- The piece closes the mouth of a motor's winding slot from inside, so that no wire can reach the iron at the tooth tips or drop toward the rotor.
- It is slid in from one end after winding and lies in an insulating channel 105 mm long.
- The channel's floor, on the mouth side, is 10.0 mm wide inside. It is open along its middle by 3 mm.
- The coils begin 1.0 mm above that floor.
- Potting resin then fixes everything. Class 155 insulation, 272 V winding.
- Yearly need: 240,000.

A flat strip does this job, so it is cut from PPSU sheet on a steel-rule die, a cheap tool for 240,000 pieces a year.

It is 9.6 mm wide in a 10.0 mm channel: 0.2 mm a side lets it slide, and it still covers each edge of the 3 mm opening by 3.3 mm when centred. Pushed fully to one side it laps the other edge by 3.1 mm.

The thickness is 0.5 mm, half of the 1.0 mm under the coils. The rest is room for a wire that sits low. The length matches the channel's 105 mm, so the lap continues beyond the iron at both ends. Corners of 1 mm radius keep the leading end from catching as it is pushed through.

The model, in CadQuery:

```python
"""Slot wedge."""

import cadquery as cq

Z_STACK = -42
Z_SHIELD = -135
STACK_L = Z_STACK - Z_SHIELD
END_L = 3
LINER_OVERHANG = 3
WEDGE_T = 0.5
WEDGE_W = 9.6
WEDGE_R = 1
CORE_L = STACK_L + 2 * END_L
LINER_L = CORE_L + 2 * LINER_OVERHANG


def make_slot_wedge():
    return (
        cq.Workplane("XY")
        .rect(WEDGE_W, LINER_L)
        .extrude(WEDGE_T)
        .edges("|Z")
        .fillet(WEDGE_R)
    )


result = make_slot_wedge()
```
